A hand valve for air-sensitive vapour needs a housing round its bellows that also carries the knob.

- Datum: the end face of the 316L valve body's neck, 14.29 mm outside, with a locating recess 12.8 mm wide and 0.4 mm deep. The bore below is 11.1 mm.
- A 316L ring closes the far end, 23.7 mm out. It is 12.8 mm outside, with a 10.46 mm spigot 0.4 mm long.
- Stem and bellows hang on that ring and slide in last, after the body joint is made. Their widest part is 10.4 mm.
- The knob has a 9/16-24 internal thread, 7.8 mm long, then a 13.2 mm bore. Its mouth is 16.8 mm out when shut, and travels from 1 mm further in to 1.9 mm further out.
- Loads: 69 bar inside; the knob pulls outwards with up to 1,600 N.
- Helium leakage under 1e-8 mbar L/s for the whole vessel, through months of storage; bake-out at 120 °C.
- Two per vessel, 400 a year.

Air must stay out for months, so both end joints are welds right through the wall. 316L matches the body and ring and keeps its corrosion resistance beside the seams. The part is round all over, threads included, so it is turned from bar.

The 10.5 mm bore lets the 10.4 mm stem head slide in. At the body end it widens to 11.1 mm, which leaves the weld's root 0.3 mm to stand proud before it narrows the bore. A 0.4 mm pilot centres the bonnet in the body and melts into the seam.

The outer end is 12.8 mm across, flush with the ring and small enough for the knob's 13.2 mm bore to pass over the weld. Its 1.15 mm wall is the thinnest once the pilot has melted in: 69 bar gives 6.9 x 5.25/1.15 = 31.5 MPa.

The knob's thread runs out into a 12.9 mm neck, just below the thread's root. The neck has 44 mm² of steel, so 1,600 N pulls it with 36 MPa. A second length of thread lies between neck and body.

The part in CadQuery (millimetres):

```python
"""Bonnet. z runs outwards; the end face of the body's neck is at z = 3."""

from math import radians, tan
import cadquery as cq

BLOCK_LEN = 17.7
BEAD_H = 3
CHAMBER_D = 10.5
PILOT_H, PILOT_PLAY, PILOT_SEAT_D = 0.4, 0.04, 12.8
ROOT_D, ROOT_LEN = 11.1, 1.4  # room for the root bead, to each side of the seam at the body
THREAD_D, THREAD_PITCH = 14.29, 1.058  # 9/16-24 UNEF
NECK_D, NECK_FROM, NECK_TO, THREAD_EDGE = 12.9, 13, 16, 0.7
PANEL_FROM, PANEL_TURNS, PANEL_DEPTH, PANEL_ROOT = 4.6, 9, 0.65, 0.15  # the open thread for a panel nut
NOSE_D, NOSE_LEN = 12.8, 0.8
STROKE = 1.6
THRUST_LAND = 1.3
RING_FLANGE_T = 0.8
STOP_RIM_T = 1.2
SEAT_WASHER_T = 0.5
CLIP_T = 0.7
PAD_T = 1.2
PAD_SEAT_AT = 19.3
SET_DOG_D = 2.8
OPEN_SPARE, SHUT_SPARE = 0.3, 1  # the knob's free travel past each end of the stroke
KNOB_AT = 37.5
THRUST_AT = KNOB_AT + PAD_SEAT_AT - PAD_T
CLIP_AT = THRUST_AT - THRUST_LAND - CLIP_T
SEAT_WASHER_AT = CLIP_AT - SEAT_WASHER_T
COLLAR_AT = SEAT_WASHER_AT - SHUT_SPARE
STOP_AT = COLLAR_AT - STOP_RIM_T
SET_AT = STOP_AT - OPEN_SPARE - STROKE - SET_DOG_D / 2
SPRING_AT = SET_AT - SET_DOG_D / 2 - SHUT_SPARE  # and the start of the ring's groove
BONNET_END = SPRING_AT - RING_FLANGE_T
BONNET_LEN = BONNET_END - BLOCK_LEN
THREAD_END = BONNET_LEN - NOSE_LEN
ROOT_SLOPE = (ROOT_D - CHAMBER_D) / 2


def turned(*outline):
    """The solid that a closed outline of points (diameter, z) sweeps round the z axis."""
    return (
        cq.Workplane("XZ")
        .polyline([(d / 2, z) for d, z in outline])
        .close()
        .revolve(360, (0, 0, 0), (0, 1, 0))
    )


def panel_groove():
    """One turn of the bonnet's open thread."""
    root, depth = THREAD_D / 2 - PANEL_DEPTH, PANEL_DEPTH + 0.05
    mouth = PANEL_ROOT / 2 + depth * tan(radians(30))
    helix = cq.Wire.makeHelix(THREAD_PITCH, THREAD_PITCH, root)
    return (
        cq.Workplane("XZ")
        .polyline([(root, PANEL_ROOT / 2), (root, -PANEL_ROOT / 2), (root + depth, -mouth), (root + depth, mouth)])
        .close()
        .sweep(helix, isFrenet=True)
    )


bonnet = turned(
    (ROOT_D, BEAD_H - PILOT_H), (PILOT_SEAT_D - PILOT_PLAY, BEAD_H - PILOT_H), (PILOT_SEAT_D - PILOT_PLAY, BEAD_H),
    (THREAD_D, BEAD_H), (THREAD_D, NECK_FROM - THREAD_EDGE), (NECK_D, NECK_FROM), (NECK_D, NECK_TO),
    (THREAD_D, NECK_TO + THREAD_EDGE), (THREAD_D, THREAD_END - THREAD_EDGE), (NOSE_D, THREAD_END),
    (NOSE_D, BONNET_LEN), (CHAMBER_D, BONNET_LEN), (CHAMBER_D, BEAD_H + ROOT_LEN), (ROOT_D, BEAD_H + ROOT_LEN - ROOT_SLOPE),
)
grooves = (
    cq.Workplane("XY")
    .pushPoints([(0, 0, PANEL_FROM + turn * THREAD_PITCH) for turn in range(PANEL_TURNS)])
    .eachpoint(panel_groove().val())
)

result = bonnet.cut(grooves)
```
